- Carries the control board and a position sensor in a robot's head, above a sliding fork.
- It fills a bay 220 mm long (x) and 185 wide (y), between two steel beams and two steel walls. Datum: the bay's rear inner corner.
- The fork's highest point runs at 120 mm above the floor; the board's supports start at 125.
- Board: four M3 supports with 4 mm studs, at x 100 and 190, y 15 and 145.
- Sensor: 12 mm barrel at x 201, y 168.5, looking down, and two M4 screws 12 mm fore and aft of it. It must see a steel bar whose top is at 118; its range is 4 mm.
- Load: under 1 kg, with driving shocks. 1,000 a year.

Only 5 mm lies between the moving fork and the board's supports, which rules out a folded tray with flanges underneath. The shelf is a flat 4 mm plate of S355, laser cut to 220 × 185 and welded to the beams and walls around it.

Its underside stands at 121, 1 mm above the fork's highest point. The sensor's barrel passes through a 13 mm hole and ends flush with the underside, so it looks across 3 mm to the bar, inside its 4 mm range.

The plate is thick enough to be tapped directly: four M3 threads take the full 4 mm studs, and two M4 threads hold the sensor. No nuts are needed below, where the fork would strike them. The corners are rounded to 6 mm.

The model, in CadQuery:

```python
"""Control shelf.

X points to the robot's nose, Y to its left, and z = 0 is the floor. The bay's rear inner corner, the brief's datum, is at x = 405, y = 105.
"""

import cadquery as cq

SLOT_IN, SLOT_OUT, SLOT_END = 105, 290, 370
DISPLAY_AT = (550, 185)
BEAM_Z, REAR_BEAM_X = 121, (SLOT_END, SLOT_END + 35)
FRONT_BEAM_X = 625
SHELF_Z = BEAM_Z + 4
FORK_Y = (SLOT_IN + SLOT_OUT) / 2
FORK_W = 160
BAR_T = 8
BAR_IN = FORK_W / 2 - BAR_T
CONTROL_BOARD = (100, 140)
PARK_AT = (606, FORK_Y + BAR_IN + BAR_T / 2)

shelf = (
    cq.Workplane("XY", origin=(REAR_BEAM_X[1], SLOT_IN, BEAM_Z))
    .box(FRONT_BEAM_X - REAR_BEAM_X[1], SLOT_OUT - SLOT_IN, SHELF_Z - BEAM_Z, centered=False)
    .edges("|Z")
    .fillet(6)
)

result = (
    shelf.faces(">Z")
    .workplane(origin=(*DISPLAY_AT, SHELF_Z))
    .rarray(CONTROL_BOARD[0] - 10, CONTROL_BOARD[1] - 10, 2, 2)
    .hole(3)
    .faces(">Z")
    .workplane(origin=(*PARK_AT, SHELF_Z))
    .rarray(24, 1, 2, 1)
    .hole(4)
    .faces(">Z")
    .workplane(origin=(*PARK_AT, SHELF_Z))
    .hole(13)
)
```
